Where a robot's upper arm meets a joint there are ten screw heads and a glued seam, and both must be kept from dust and coolant (IP54). We want a cover that a technician can push back along the arm by hand to reach the screws, then push home again. An arm has two; plan for 1,000 a year.

Heights are from the joint's flat face, which is Ø113.6. On it stands a flange:
- Ø107.8 up to 1.5 mm
- widening to Ø109.8 at 2.5 mm, level to 3.5 mm, and bevelled back to Ø107.8 at 4.5 mm, where it steps squarely in
- Ø105.6 up to 14.2 mm, with the screw heads flush at 9.7 mm
- a cone down to Ø98.4 at 19 mm

From there the arm is a plain painted tube, Ø88, with over 200 mm free. Only three Ø3 pins break its surface, set flush at 23.5 mm; they belong under the cover too. Nothing moves in service, and people will lean on it. Temperatures run from 0 to 45 °C.

A cover that slides over a rib, seals at both ends and needs no tool has to stretch. I make it a boot in NBR, which stands coolant and oil, moulded in one piece 28 mm long.

At the tube end a neck 2.5 mm long is 1.2 mm smaller than the Ø88 tube and grips it. At the joint end a bead of Ø106.6 snaps behind the flange's rib. The rib's slope wedges the bead down, which presses the rim onto the joint's face. To pass the rib, the bead stretches from radius 53.3 to 54.9 mm, or 3%, which a hand can do. The same give lets the moulding be stripped off its core.

A square foot on the bead would land on the flat step above the rib, which reaches 0.6 mm further out, to radius 53.9 mm, and a straight push would stop there. So the foot's inner edge has a 1 mm chamfer, which opens it to radius 54.3 mm and leads it over the step.

In between, the wall is 1.7 to 2.8 mm thick and follows the flange's cone closely, so it has backing there when someone leans on it. The outside starts at Ø115, just over the joint's edge, and blends with a 6 mm radius into a cone toward the tube.

The model, in FreeCAD:

```python
"""Collar. A rubber boot: its neck seals on the tube, and the flange's rib wedges its bead down on the joint's face."""

import FreeCAD as App
import Part
from FreeCAD import Vector

EDGE = 0.3
STRETCH = 0.6
TUBE_R = 44
COLLAR_R, COLLAR_SKIRT, COLLAR, COLLAR_TOP_R, COLLAR_BLEND = 57.5, 11, 28, 46, 6
COLLAR_LAND = 2.5
BEAD_SEAT_R = 53.9
BEAD = 1.5
BEAD_CATCH = 1
BEAD_LEAD = 1  # chamfer that leads the bead's foot over the flat step above the rib


def half_section(corners):
    points = [Vector(r, 0, z) for r, z in corners]
    return Part.Face(Part.makePolygon(points + points[:1]))


def collar_outline():
    """Outside from the rim to the neck, then inside back to the rim."""
    neck_r, bead_r, bore_r, land = TUBE_R - STRETCH, BEAD_SEAT_R - STRETCH, BEAD_SEAT_R + BEAD_CATCH, COLLAR - COLLAR_LAND
    return [(COLLAR_R, 0), (COLLAR_R - 0.2, COLLAR_SKIRT), (COLLAR_TOP_R, COLLAR), (neck_r, COLLAR), (neck_r, land), (TUBE_R + EDGE, land),
            (bore_r, COLLAR_SKIRT + 0.5), (bore_r, BEAD + BEAD_CATCH + STRETCH + EDGE), (bead_r, BEAD + EDGE),
            (bead_r, BEAD_LEAD), (bead_r + BEAD_LEAD, 0)]


piece = half_section(collar_outline()).revolve(Vector(0, 0, 0), Vector(0, 0, 1), 360)
skirt_edges = [e for e in piece.Edges if isinstance(e.Curve, Part.Circle) and abs(e.CenterOfMass.z - COLLAR_SKIRT) < 0.1]
piece = piece.makeFillet(COLLAR_BLEND, skirt_edges)

result = piece
Part.show(result)
```
